A navigation lamp closes the outer end of each drone arm, a tube of 57.15 mm with a 1.2 mm wall and two opposite 3.1 mm holes 7 mm from its end, and this piece joins the two so that rain and hose water stay out. Counted outward from the tube's end, the lens's skirt starts at 5 mm, is 57.3 mm inside and seals on an O-ring of 55 x 1.5 mm; a 50 mm lamp board lies at 11 mm, and two M3 screws, 34 mm apart, hold lens and board. A 7.9 mm cable plug comes from the tube, with a 10.9 mm flange that must seat 3.5 mm under the board, and 600 holders are needed a year.

Every sealing and seating face here is round and on one axis, so it is turned from 6061 bar, with only four small threads to add.

A 57.3 mm seat slips 13.5 mm over the tube, whose end rests on a shoulder. Two M3 threads in the 2.85 mm wall meet the tube's holes, and their screws keep the lamp from turning or pulling off. The seat has 0.15 mm of play on the tube, and left dry, hose water would creep through it and past the two screws. A full ring of neutral-cure silicone sealant is therefore laid on the tube, 9 to 13 mm from its end, as the holder is fitted. The seat's mouth pushes it into a bead round the tube, which must show no break. The motors' clamps grip the tube from 14 mm inward, only 0.5 mm behind the mouth, so sealant that swells past there is wiped off before they are closed. The sealant stays clear of the M3 threads, where both screws are set with medium threadlocker, which seals them and keeps them from shaking loose. The lens still comes off by its two screws, and the board once the plug's pins are unsoldered from it; only to take off the holder must the bead be cut.

Outward, a 56.8 mm spigot enters the lens. Its groove is 55 mm across, which leaves the 1.5 mm cord about 1.15 mm and squeezes it by roughly a quarter. The spigot is hollowed to 50 mm, which saves mass and makes room for the plug's flange. The floor left over is 3.5 mm thick, as the plug needs, and gives the lens screws seven turns of M3 thread.

CAD program (build123d, mm):

```python
"""Lamp holder."""

from build123d import *

CENTRED_DOWN = (Align.CENTER, Align.CENTER, Align.MAX)
CUT = Mode.SUBTRACT
BOTH = (1, -1)
TO_Y = Rot(-90, 0, 0)
FROM_Y = Rot(90, 0, 0)
SLIP_SEAT = 57.3  # bedded on the tube in silicone sealant, which fills the play
HOLDER_D, HOLDER_Z, HOLDER_SCREW_Z = 63, (-13.5, 5), -7
LAMP_SPIGOT, LAMP_HOLLOW, LAMP_GROOVE = (56.8, 11), (50, 7.5), (55, 7, 9)  # for an O-ring 55 x 1.5
LAMP_SCREW_R = 17
LAMP_LEAD_D = 8
LAMP_SCREWS = [Pos(s * LAMP_SCREW_R, 0) for s in BOTH]
HOLDER_SCREWS = [Pos(0, 0, HOLDER_SCREW_Z) * way * Pos(0, 0, HOLDER_D / 2) for way in (TO_Y, FROM_Y)]


def hole(d, depth):
    """A hole down from each current location."""
    Cylinder(d / 2, depth, align=CENTRED_DOWN, mode=CUT)


def turned(profile, mode=Mode.ADD):
    """Revolves a list of (radius, z) about z."""
    with BuildSketch(Plane.XZ) as section:
        Polygon(*profile, align=None)
    revolve(section.sketch, Axis.Z, mode=mode)


def holder_outside():
    (spigot, top), (groove, z0, z1), r = LAMP_SPIGOT, LAMP_GROOVE, HOLDER_D / 2
    body = [(r, HOLDER_Z[0]), (r, HOLDER_Z[1]), (spigot / 2, HOLDER_Z[1])]
    return body + [(spigot / 2, z0), (groove / 2, z0), (groove / 2, z1), (spigot / 2, z1), (spigot / 2, top - 0.6), (spigot / 2 - 0.6, top)]


def holder_bore():
    (hollow, deep), seat = LAMP_HOLLOW, SLIP_SEAT / 2
    lead = [(LAMP_LEAD_D / 2, LAMP_SPIGOT[1]), (LAMP_LEAD_D / 2, deep)]
    return lead + [(hollow / 2, deep), (hollow / 2, 0), (seat, 0), (seat, HOLDER_Z[0] + 0.5), (seat + 0.5, HOLDER_Z[0])]


with BuildPart() as holder:
    turned(holder_outside() + holder_bore())
    with Locations(LAMP_SCREWS):
        Hole(3 / 2)
    with Locations(HOLDER_SCREWS):
        hole(3, 5)

result = holder.part
```
